This part insulates four live copper pads from an earthed copper plate at 2,000 V AC, while 78 W passes through it. Measured from the centre, the pads reach 16.75 mm in x and y, with 3 mm radii at the outer corners, lie 3.3 mm apart and step back to x = 11.75 mm near y = 0. The earthed plate below is 36.1 mm square, hollowed at 9.45 mm radius about (±22.5, 0). Both are soldered on, and creepage between them must be 3.15 mm or more, sealed in gel. The metal cup around it has walls 20.06 mm from the centre with 5.6 mm corners, bulges of 7.44 mm radius centred at (±22.5, 0) and a rib of 3.64 mm radius centred at (0, -22.5). The assembly may shift 0.1 mm, and must enter the cup only one way round. Yearly need: 30,000.

Alumina insulates, conducts heat and survives soldering. At 0.63 mm thick it drops little temperature. It is punched from green tape and fired, so the shape stays a flat outline with rounded corners.

- **Size:** 39 mm square, which leaves 0.56 mm to the cup. Firing can vary the size by about 1%, or 0.2 mm a side, and the assembly shifts 0.1, so it still enters.
- **Border:** the plate stands 2.75 mm beyond the pads and 1.45 beyond the copper below. Creepage round a straight edge is 2.75 + 0.63 + 1.45 = 4.8 mm, and about 3.9 at the notch.
- **Hollows and notch:** 8 mm radius at the bulges and 4.2 mm at the rib. The single notch prevents reversed fitting.

Lands are metallised and nickel plated only under the copper; the border and gaps stay bare.

CAD program (CadQuery, mm):

```python
"""Insulating plate."""

import cadquery as cq

BODY = 45  # across the cup's base, outside
CORNER_R = 8
CORE_R = 1.5  # where a hollow or the notch meets a side
EAR_D = 10
BOLT_PITCH = 45
KEY = 1.2  # with PLATE_INSET added, the radius of the notch for the cup's rib
PLATE_T, PLATE_INSET = 0.63, 3

side = BODY - 2 * PLATE_INSET

flutes = (
    cq.Workplane("XY")
    .polarArray(BOLT_PITCH / 2, 0, 360, 2)
    .circle(EAR_D / 2 + PLATE_INSET)
    .extrude(PLATE_T)
)
key = (
    cq.Workplane("XY")
    .center(0, -BODY / 2)
    .circle(KEY + PLATE_INSET)
    .extrude(PLATE_T)
)

# A square set in from the edge of the cup's base, less the hollows and the notch
plate = (
    cq.Workplane("XY")
    .rect(side, side)
    .extrude(PLATE_T)
    .edges("|Z")
    .fillet(CORNER_R - PLATE_INSET)
    .cut(flutes)
    .cut(key)
    .edges("|Z")
    .filter(lambda e: min(abs(e.Center().x), abs(e.Center().y)) < EAR_D)
    .fillet(CORE_R)
)

result = plate
```
